An air cylinder's corner fastener has two jobs: it tightens a tie rod from inside and offers a thread to the machine's mounting bolt from outside. Depths are from the cover's outer face.

- The cover is 46 thick. Its hole is 17.5, opened to 24.5 down to a seat at 14.5.
- The M12 tie rod comes up to 31.
- The M12 mounting bolt reaches 20 to 25 in.
- Nothing may stand above the face. The mounting bolt should be able to draw the fastener up against the frame after about 0.1 of lift.
- Tightening torque is 30 N m, applied from outside within the 24.5 hole.
- Axial load is up to 25 kN.
- Indoor air; 96,000 a year.

Tie rod and bolt share one axis, so one through thread of M12 serves both. The nut is 45.5 long and its top lies 0.1 under the face.

Volume and shape both point to cold forming: a 17 neck, a 24 head 14.4 high and no undercuts. It is then pierced, tapped and nickel plated. C10C forms easily and hardens as it does so.

The drive has to let the bolt through, so it is a 14 hexagon socket, wider than the M12 thread. It is 5.5 deep, which leaves thread from 5.6 under the face.

The tie rod pulls on the inner end, so the neck carries the load up to the head. Its section is π/4 × (17² − 12²) = 114 mm², giving 219 MPa at 25 kN. That relies on the strength gained in forming, so samples need a proof-load test.

The model, in FreeCAD:

```python
"""Sleeve nut. The tie rod takes the inner part of its thread, a mounting bolt the outer part.

z runs outward from the nut's inner end, which lies 45.6 under the cover's outer face.
NUT_SEAT is measured from the cover's inner face.
"""

import math

import FreeCAD as App
import Part
from FreeCAD import Vector

COVER_T = 46
NUT_SEAT = 31.5
TIE_M = 12
SLEEVE_D, SLEEVE_HEAD_D = 17, 24
SLEEVE_SUNK = 0.1  # a mounting bolt draws the nut against the mounting, which spares the tie rod and the far seat its preload
SLEEVE_L, SLEEVE_HEAD = 45.5, COVER_T - SLEEVE_SUNK - NUT_SEAT
SOCKET_AF, SOCKET_MOUTH = 14, 17
SOCKET_DEPTH = 5.5


def turned(*outline):
    """A solid of revolution about z, from the corners (diameter, z) of its section."""
    points = [Vector(d / 2, 0, z) for d, z in outline]
    section = Part.Face(Part.makePolygon(points + points[:1]))
    return section.revolve(Vector(0, 0, 0), Vector(0, 0, 1), 360)


def sleeve_outline():
    """From the mouth of the thread round the outside to the floor of the socket."""
    neck = SLEEVE_L - SLEEVE_HEAD
    return [(TIE_M + 1, 0), (SLEEVE_D - 1, 0), (SLEEVE_D, 0.5), (SLEEVE_D, neck), (SLEEVE_HEAD_D, neck),
            (SLEEVE_HEAD_D, SLEEVE_L - 0.5), (SLEEVE_HEAD_D - 1, SLEEVE_L), (SOCKET_MOUTH, SLEEVE_L),
            (SOCKET_AF - 1, SLEEVE_L - 1.5), (SOCKET_AF - 1, SLEEVE_L - SOCKET_DEPTH)]


floor = SLEEVE_L - SOCKET_DEPTH
nut = turned(*sleeve_outline(), (TIE_M, floor), (TIE_M, 0.5))

corner_r = SOCKET_AF / 2 / math.cos(math.radians(30))
corners = [Vector(corner_r * math.cos(math.radians(a)), corner_r * math.sin(math.radians(a)), floor)
           for a in range(0, 360, 60)]
socket = Part.Face(Part.makePolygon(corners + corners[:1])).extrude(Vector(0, 0, SOCKET_DEPTH))

result = nut.cut(socket).removeSplitter()
Part.show(result)
```
